Design the upper half of a hollow ornamental globe for a weather vane's mast.

Use the plane of its rim as datum, with the mast's axis upright through it. The lower half is a dome of 1 mm sheet whose rim is 75 mm across outside and straight for its last 3 mm. The two halves must join there for good, and rain running down the globe must not be led into the seam. The mast is 20 mm thick and passes through the pole; the closed globe is slid down over it. A loose ring with a flat end 26 mm across rests on the pole.

The load is that ring and a few newtons of wind. It lives outdoors and should match grey enamelled neighbours. 400 a year.

A thin round shell at this volume is a job for spinning: one simple former, no press dies. I choose 3003-H14 aluminium, 1 mm thick, with a grey anodised finish.

To shed rain, this half goes outside the lower one. Its outside radius is 38.5 mm, so the inside matches the lower rim's 75 mm. The last 3 mm are straight and form the lap, which is rolled shut onto the other rim. A lap spun to 75 mm on 75 mm would leave no play to slip the halves together, and nothing to roll. So the edge is spun 0.6 mm wider all round (`flare = 0.6`): 76.2 mm across inside, narrowing to 75 mm over the 3 mm of the lap. The program draws the lap as it is before rolling.

The dome is 38.5 mm deep. Its pole is flattened to about 28 mm, which gives the 26 mm ring a level seat, and a 3 mm radius leads from the flat into the dome. The hole is 20.5 mm, for 0.5 mm of play on the mast.

CAD program (FreeCAD, mm):

```python
"""Large globe top."""

from math import atan2, cos, sin, sqrt
import FreeCAD as App
import Part
from FreeCAD import Vector

PLAY = 0.5  # of all that slides over the mast
MIDDLE_D = 20
SHEET, LAP, POLE_CORNER = 1, 3, 3
LARGE_R, LARGE_H = 38.5, 38.5  # radius and depth of the upper shell; the lower one fits inside its rim


def turned(section):
    piece = section.revolve(Vector(0, 0, 0), Vector(0, 0, 1), 360)
    top = max(piece.Faces, key=lambda face: face.CenterOfMass.z)
    return piece.makeFillet(POLE_CORNER, top.Edges)


def dome_section(radius, depth, inset, flare=0):
    """Half of a dome with a straight rim and a flat pole, so many sheets inside the globe's outside."""
    radius, depth = radius - inset * SHEET, depth - inset * SHEET
    pole = Vector(sqrt(radius**2 - (depth - LAP) ** 2), 0, depth)
    half_angle = atan2(depth - LAP, pole.x) / 2
    middle = Vector(radius * cos(half_angle), 0, LAP + radius * sin(half_angle))
    rim = Vector(radius, 0, LAP)
    lines = Part.makePolygon([pole, Vector(0, 0, depth), Vector(0, 0, 0), Vector(radius + flare, 0, 0), rim])
    arc = Part.Arc(rim, middle, pole).toShape()
    return Part.Face(Part.Wire(lines.Edges + [arc]))


radius = LARGE_R
depth = LARGE_H
inset = 0
mast_d = MIDDLE_D
flare = 0.6  # the rim is spun so much wider, and rolled shut on the lower one

outside, inside = (turned(dome_section(radius, depth, k, flare)) for k in (inset, inset + 1))
half = outside.cut(inside).cut(Part.makeCylinder((mast_d + PLAY) / 2, depth + SHEET))

result = half
Part.show(result)
```
